Design the piece that holds a touch display in the tail panel of a pipe crawler and presses its bezel gasket onto the panel with roughly 200 N. The panel is 2 mm thick with an 83 mm square cut-out. The display's body is 82 mm square and its back stands 30 mm behind the panel's rear face.

In that back are two M4 threads, 50 mm apart on the horizontal centre line. A cable socket on the back fills the zone from 23 to 33 mm below the centre line and must stay free. The panel's rear face is plain around the cut-out. The air is damp, the crawler shakes, and 60 are built a year.

The display has threads in its back but nothing to pull against, so the clamp bridges it and pushes on the panel. It is a U of 1.5 mm 304, laser-cut and bent twice.

Its legs are 85 mm apart inside. That clears the body by 1.5 mm a side and puts the feet 1 mm outside the cut-out. The strip is 30 mm wide, 15 to each side of the centre line, and so stays 8 mm clear of the socket.

The bridge stands 1.4 mm off the display's back. Drawing it in bends it like a spring. A gap of 0.6 mm would be too small. With each screw 18 mm from a leg, 0.6 mm at the screws would take about 94 N a screw, but the middle of the bridge would then bow 0.93 mm. It would meet the display's back at 61 N a screw, so the gasket would get only 122 N of its 200 N. Screws driven home from there would press the bridge flat; 0.6 mm over the 18.25 mm left at each end would take 480 N and 920 MPa, so the bridge would yield.

With 1.4 mm, the fitter stops the screws when a 0.5 mm feeler gauge just slides between the middle of the bridge and the display, so that the middle has bowed 0.9 mm and still stands clear. That takes 91 N a screw, or 183 N on the gasket, and the stress at the screw holes is 91 x 18.25 / 9.56 = 174 MPa, below yield. A tenth of a turn too far adds only 11 N a screw; were the bridge already touching, it would add 58 N at each leg and the bridge would yield. The screws stop short of home, so they have a nylon patch to hold against the shaking.

CAD program (build123d, mm):

```python
"""Display clamp."""

from build123d import *

Z = Vector(0, 0, 1)
SIDES = (-1, 1)
CLEAR = {3: 3.4, 4: 4.5, 5: 5.5, 6: 6.6, 8: 9}
WALL = 2
SKIN = 1.5
DISPLAY_DEPTH = 32
CLAMP_W, CLAMP_H, CLAMP_PITCH = 88, 30, 50
CLAMP_DRAW = 1.4  # the clamp stands clear of the display's back, so that its screws draw the bezel's gasket onto the panel; they stop with 0.5 left at the middle


def bent(plane, t, *points):
    """Sheet of thickness t, bent at radius t; the points run clockwise along its outer face."""
    outer = [Vector(p) for p in points]
    normals = [(b - a).normalized().cross(Z) for a, b in zip(outer, outer[1:])]
    mitres = [normals[0], *((a + b) / (1 + a.dot(b)) for a, b in zip(normals, normals[1:])), normals[-1]]
    inner = [p + m * t for p, m in zip(outer, mitres)]
    with BuildSketch(plane) as section:
        with BuildLine():
            FilletPolyline(*outer, radius=2 * t)
            FilletPolyline(*inner, radius=t)
            Line(outer[0], inner[0])
            Line(outer[-1], inner[-1])
        make_face()
    return section.sketch


half, back = CLAMP_W / 2, DISPLAY_DEPTH + CLAMP_DRAW - WALL + SKIN
with BuildPart() as clamp:
    extrude(bent(Plane.XZ, SKIN, (-half, 0), (-half, back), (half, back), (half, 0)), CLAMP_H / 2, both=True)
    with Locations(*[(s * CLAMP_PITCH / 2, 0, back) for s in SIDES]):
        Hole(CLEAR[4] / 2)

result = clamp.part
```
